Needed: a distance piece that holds a robot's track module off the side of its hull. Three of them carry each module.

- At the hull it meets a 3 mm wall with a 14.3 mm hole; behind the wall is a plate with a 9 mm hole.
- At the module it meets a flat plate with an 11 mm hole, in which the end of a tapped pin stands.
- The two faces are 58 mm apart.
- An M8 bolt runs from inside the hull through the part into the pin, and is tightened to 17 kN.
- The module must go back to the same place after service.
- Worst load, when the module's shock absorber bottoms: about 2.7 kN across the axis and 2 kN of pull along it.
- Mud and rain outside; the joint at the wall is bedded in sealant.
- Yearly quantity: 1,200.

The bolt does the holding; the post has to stay in compression, so that neither joint opens in normal driving.

With both ends held, 2.7 kN across 58 mm bends it with 2,700 x 58 / 2 = 78,300 N mm. A 25 mm post with an 8.5 mm bore sees 52 MPa from that. The bolt, less the 2 kN pull, presses it with 15,000 / 434 = 35 MPa, so the faces can gape at one edge for the moment of the blow, while the bolt holds.

At these stresses 6061 is ample and light. It is turned from bar and drilled through.

A 14 mm spigot locates it in the wall. The spigot is 2.5 mm long, less than the wall's 3 mm, so the shoulder seats on the wall and the spigot never touches the plate behind.

CAD program (CadQuery, mm):

```python
"""Mount post."""

import cadquery as cq

LEAD_IN = 0.5
HULL_HALF = 210
WALL = 3
TRACK_Y = 305
PLATE, FRAME_V = 5, 32
FRAME_OUT = FRAME_V + PLATE
POST_D, POST_SPIGOT = 25, 14
POST_L = TRACK_Y - FRAME_OUT - HULL_HALF

spigot = (
    cq.Workplane("XY")
    .workplane(offset=0.5 - WALL)
    .circle(POST_SPIGOT / 2)
    .extrude(WALL - 0.5)
    .faces("<Z")
    .edges()
    .chamfer(LEAD_IN)
)

result = (
    cq.Workplane("XY")
    .circle(POST_D / 2)
    .extrude(POST_L)
    .edges("%CIRCLE")
    .chamfer(LEAD_IN)
    .union(spigot)
    .faces(">Z")
    .workplane()
    .hole(8.5)
)
```
